Inside a robot's wrist head, a short shaft carries a bevel gear at one end and a spur gear at the other. Distances run from the apex of the bevel gear's cone. That gear has a 12 mm keyed bore, spans 15.6 to 33 mm and is followed by a 1 mm shim. Two 12 x 28 x 8 mm ball bearings start at 34 and 78 mm, and the spur gear, pressed on and keyed, fills 86 to 102 mm. A cover closes the room at 106.5 mm, and nothing may reach past the bevel gear's front. Torque peaks at 9.5 N m and speed at 3,640 rpm, in grease. Each head has two such shafts, which makes 600 a year.

Everything on this shaft has a 12 mm bore and stacks against the bearings, so it needs no shoulder. I make it one plain diameter, 12.01 mm, which can be ground from end to end and holds the bearing rings tight.

It runs from 16 to 103 mm: just inside the bevel gear's front, and 3.5 mm short of the cover.

Each gear has a key seat 4 mm wide, 2.5 mm deep and 14 mm long, centred at 25 and 94 mm. The weak place is the inner end of the first seat. The bevel teeth push with about 9.5/0.0172 = 550 N, some 15 mm away. Counting only a 9.5 mm round core, that bends it with about 100 MPa and twists it with 56 MPa.

Heat-treated 42CrMo4 bar takes this with ample margin. It is turned, its seats are milled, and it is ground last.

The model, in build123d:

```python
"""Cross shaft."""

from math import radians, sin, tan
from typing import NamedTuple
from build123d import *

class Holes(NamedTuple):
    """Like holes in one face. kind: drill, tap, ream, spot (flat bottom) or sink (90 degrees)."""
    way: str
    level: float
    at: list
    d: float
    depth: float
    kind: str = "drill"
    through: bool = False


class Bore(NamedTuple):
    """Round milled seats. cored: the opening that is there before; lead: the chamfer at the mouth."""
    way: str
    level: float
    at: list
    d: float
    depth: float
    cored: float = 0
    lead: float = 0


class Facing(NamedTuple):
    """A milled face about a centre. size: a diameter, or length and width; inner: the opening in a round one."""
    way: str
    level: float
    at: tuple
    size: object
    inner: float = 0
    cutter: float = 63
    stock: float = 3


class Turned(NamedTuple):
    """A round piece along z: its outside and its bore as (radius, z), and the chamfer on its edges."""
    outside: list
    inside: list = None
    edge: float = 0.5


class Key(NamedTuple):
    """A parallel key on the +x side of a shaft; sunk: the depth of its seat."""
    shaft: float
    width: float
    height: float
    sunk: float
    length: float


def oblong(u0, u1, v0, v1, radius=0):
    return [(u0, v0, radius), (u1, v0, radius), (u1, v1, radius), (u0, v1, radius)]


def steps(start, *lands):
    """(radius, z) along a stepped shaft or bore: from start, each land is (diameter, z where it ends)."""
    starts = [start] + [z for _, z in lands]
    return [p for z0, (d, z1) in zip(starts, lands) for p in ((d / 2, z0), (d / 2, z1))]


TIGHT = 0.02
SNUG = 0.01
WAYS = {"+X": (1, 0, 0), "-X": (-1, 0, 0), "+Y": (0, 1, 0), "-Y": (0, -1, 0), "+Z": (0, 0, 1), "-Z": (0, 0, -1)}
PITCH = {3: 0.5, 4: 0.7, 5: 0.8, 6: 1, 8: 1.25, 10: 1.5, 12: 1.75, 16: 2, 20: 2.5}
KEY_12 = Key(12, 4, 4, 2.5, 14)
CROSS_SHAFT = Turned(steps(16, (12 + SNUG, 103)))
CROSS_SHAFT_KEYS = [(KEY_12, 25), (KEY_12, 94)]


def point(way, level, at=(0, 0)):
    coordinates = list(at[:2])
    coordinates.insert("XYZ".index(way[1]), level)
    return Vector(*coordinates)


def spot(way, level, at=(0, 0)):
    """A frame on a face, its z out of that face."""
    return Location(Plane(point(way, level, at), WAYS["+Y" if way[1] == "X" else "+X"], WAYS[way]))


def seen_from(frame, place):
    return (frame.inverse() * Pos(place)).position


def contour(corners):
    """The closed wire through corners (x, y) or (x, y, radius)."""
    spots, turns, edges = [Vector(*c[:2]) for c in corners], [], []
    for k, here in enumerate(spots):
        radius = corners[k][2] if len(corners[k]) > 2 else 0
        back, on = (spots[k - 1] - here).normalized(), (spots[(k + 1) % len(spots)] - here).normalized()
        half = radians(back.get_angle(on)) / 2
        turns.append([here + back * (radius / tan(half)), here + (back + on).normalized() * (radius / sin(half) - radius), here + on * (radius / tan(half))] if radius else [here])
    for turn, following in zip(turns, turns[1:] + turns[:1]):
        if len(turn) == 3:
            edges.append(Edge.make_three_point_arc(*turn))
        if (following[0] - turn[-1]).length > 1e-6:
            edges.append(Edge.make_line(turn[-1], following[0]))
    return Wire(edges)


def anticlockwise(corners):
    area = sum(a[0] * b[1] - a[1] * b[0] for a, b in zip(corners, corners[1:] + corners[:1]))
    return corners if area > 0 else corners[::-1]


def sketch_of(corners):
    return Face(contour(anticlockwise(corners)))


def block(way, start, end, corners, draft=0, edge=0, heel=0):
    """An outline drawn out along a way, with draft; edge and heel round its far and its near rim."""
    frame = spot(way, start)
    flat = [(*tuple(seen_from(frame, point(way, start, c)))[:2], *c[2:]) for c in corners]
    with BuildPart() as part:
        extrude(sketch_of(flat), abs(end - start), taper=draft)
        for radius, which in ((edge, -1), (heel, 0)):
            if radius:
                fillet(part.faces().sort_by(Axis.Z)[which].edges(), radius)
    return frame * part.part


def round_body(way, centre, outline, closed=False):
    """An outline of (radius, level) turned about an axis."""
    corners = outline if closed else [(0, outline[0][1]), *outline, (0, outline[-1][1])]
    with BuildPart() as part:
        revolve(Plane.XZ * sketch_of(corners), Axis.Z)
    return spot("+" + way[1], 0, centre) * part.part


def about(centre, length, width, radius):
    return oblong(centre[0] - length / 2, centre[0] + length / 2, centre[1] - width / 2, centre[1] + width / 2, radius)


def lathe_outline(piece):
    """The half section of a round piece, anticlockwise, each outer corner chamfered."""
    inside = piece.inside or [(0, piece.outside[0][1])]
    if inside[-1][1] < piece.outside[-1][1]:
        inside = inside + [(0, inside[-1][1])] * bool(inside[-1][0]) + [(0, piece.outside[-1][1])]
    corners, outline = [Vector(*p) for p in piece.outside + inside[::-1]], []
    for before, here, after in zip(corners[-1:] + corners, corners, corners[1:] + corners[:1]):
        back, on = before - here, after - here
        if here.X and on.cross(back).Z > 0 and back.get_angle(on) < 100:
            size = min(piece.edge, 0.4 * back.length, 0.4 * on.length)
            outline += [here + back.normalized() * size, here + on.normalized() * size]
        else:
            outline.append(here)
    return [(p.X, p.Y) for p in outline]


def half_section(piece):
    return Plane.XZ * sketch_of(lathe_outline(piece))


def drilled(holes):
    """Diameter and depth of the drill that goes ahead of a tap or a reamer."""
    if holes.kind == "tap":
        return round(holes.d - PITCH[holes.d] + 0.01, 1), holes.depth + 3 * PITCH[holes.d]
    return round(holes.d) - 0.2, holes.depth + 0.6


def cutter(feature):
    """What one machined feature takes away, about its own frame."""
    if isinstance(feature, Facing):
        if isinstance(feature.size, tuple):
            return block("+Z", 0, feature.stock + 1, about((0, 0), *feature.size, feature.cutter / 2))
        return round_body("+Z", (0, 0), oblong(feature.inner / 2, feature.size / 2, 0, feature.stock + 1), closed=True)
    radius, depth = feature.d / 2, feature.depth
    outline = [(radius, -depth), (radius, 1)]
    if isinstance(feature, Bore):
        if feature.lead:
            outline = [(radius, -depth), (radius, -feature.lead), (radius + feature.lead, 0), (radius + feature.lead, 1)]
    elif feature.kind == "sink":
        outline = [(1, 1 - radius), (radius, 0), (radius, 1)]
    elif feature.through:
        outline = [(radius, -depth - 1), (radius, 1)]
    elif feature.kind in ("tap", "ream"):
        drill, deep = drilled(feature)
        outline = [(0.1, -deep - 0.3 * drill), (drill / 2, -deep), (drill / 2, -depth), *outline]
    elif feature.kind == "drill":
        outline = [(0.1, -depth - 0.3 * feature.d), *outline]
    return round_body("+Z", (0, 0), outline)


def spots(feature):
    return [spot(feature.way, feature.level, at) for at in ([feature.at] if isinstance(feature, Facing) else feature.at)]


def machine(*features):
    """Cuts faces, seats and holes in the part that is being built."""
    for large in (True, False):
        tools = [frame * tool for feature in features if isinstance(feature, Holes) != large for tool in [cutter(feature)] for frame in spots(feature)]
        if tools:
            add(tools, mode=Mode.SUBTRACT)


def key_body(key, z=0):
    seat = key.shaft / 2 - key.sunk
    return block("+X", seat, seat + key.height, about((0, z), key.width, key.length, key.width / 2))


def seat_of(key):
    """A key's seat is tight, P9."""
    return key._replace(width=key.width - TIGHT)


def keyed_shaft(shaft, keys, *features, mode=Mode.SUBTRACT):
    """A shaft with its key seats, or a bought one with its keys in place."""
    with BuildPart() as part:
        revolve(half_section(shaft), Axis.Z)
        add([key_body(key if mode == Mode.ADD else seat_of(key), z) for key, z in keys], mode=mode)
        machine(*features)
    return part.part


result = keyed_shaft(CROSS_SHAFT, CROSS_SHAFT_KEYS)
```
